Our inflatable wing needs an open, unpressurised recess for its electronics. The wing's air, 0.3 bar and at most 0.55, presses on it from below and from the sides. It must not leak. 20 a year.

It sits in the upper skin where that is flat: on the centreline from y = 410 to 880, narrowing outward. The skin's opening is an oval of 332 x 396 mm, centred on y = 650, and the skin has to be joined to the recess around it.

Inside goes an oval tray of 276 x 340 mm, 3 mm thick, on 10 mm feet. The pack on it stands 78 mm high; under the cover, its corners may rise at most 20 mm above the skin. A pressure sensor with a 6 mm neck passes through the floor, 46 mm right of the middle and 100 mm behind it.

Cloth walls run fore and aft below, 46 mm apart, and hold the recess down through ribs with feet 10 mm wide.

Air tries to push this piece out of the wing, so its flange goes under the skin: pressure then shuts the joint. The flange is an oval of 366 x 430 mm, which stays on the flat and laps 17 mm under the skin all round.

The well is 80 mm deep. Feet, tray and pack add up to 91 mm, so the pack stands 11 mm above the flange, inside the 20 allowed. The floor is 286 x 350 mm, and the walls lean out by 12 mm for release from the tool.

ABS, vacuum formed from 4 mm sheet, gives one leak-free shell over a simple plug. I count on 2.5 mm after drawing. Between ribs 46 mm apart, 0.055 MPa bends the floor with about 9 MPa. The floor's edge has an 8 mm radius inside, so the sheet doesn't thin sharply there.

The only hole is 6.5 mm, for the sensor's neck, which is sealed in. The walls' buckling needs a proof test at 0.55 bar.

The model, in FreeCAD:

```python
"""Bay tub. An unpressurised well. Its flange lies inside the upper skin, so that the air presses the joint shut, and the cloth walls below hold it down by separate ribs.
The origin is in the middle of the oval, on the flange's upper face: y = 650 in the wing. X points right, Y forward and Z up."""

import FreeCAD as App
import Part
from FreeCAD import Vector

BAY_A = 183
BAY_B = 215
TUB_T, TUB_FLANGE, WELL_DEPTH, WELL_TAPER, WELL_R = 2.5, 28, 80, 12, 8  # the tub, drawn from 4 mm sheet, has the wing's pressure outside it
SENSOR_AT, SENSOR_D = (46, -100), 6


def well(grow=0.0):
    """Half axes of the bay's well at its mouth and at its floor."""
    a, b = BAY_A - TUB_FLANGE + grow, BAY_B - TUB_FLANGE + grow
    return (a, b), (a - WELL_TAPER, b - WELL_TAPER)


def oval(a, b, z=0.0):
    """A level ellipse with half axes a along X and b along Y; b is the longer."""
    curve = Part.Ellipse(Vector(0, b, z), Vector(-a, 0, z), Vector(0, 0, z))
    return Part.Wire([curve.toShape()])


def tub_plug(grow, plate):
    """The well, hanging from a plate as wide as the flange; with grow, the tub's outside."""
    mouth, floor = well(grow)
    a, b = [v - grow * WELL_TAPER / WELL_DEPTH for v in floor]
    plug = Part.makeLoft([oval(a, b, -WELL_DEPTH - grow), oval(*mouth)], True, False)
    floor_edge = min(plug.Edges, key=lambda e: e.CenterOfMass.z)
    plug = plug.makeFillet(WELL_R + grow, [floor_edge])
    if plate:
        top = Part.Face(oval(BAY_A + 0.5, BAY_B + 0.5)).extrude(Vector(0, 0, plate))
        plug = plug.fuse(top).removeSplitter()
        level_edges = [e for e in plug.Edges if abs(e.CenterOfMass.z) < 0.1]
        mouth_edge = min(level_edges, key=lambda e: e.Length)
        plug = plug.makeFillet(TUB_T, [mouth_edge])
    return plug


part = Part.Face(oval(BAY_A, BAY_B)).extrude(Vector(0, 0, -TUB_T))
part = part.fuse(tub_plug(TUB_T, 0)).removeSplitter()
part = part.cut(tub_plug(0, TUB_T))
hole = Part.makeCylinder(SENSOR_D / 2 + 0.25, WELL_DEPTH + 20, Vector(*SENSOR_AT, -WELL_DEPTH - 10))
part = part.cut(hole)

result = part.removeSplitter()
Part.show(result)
```
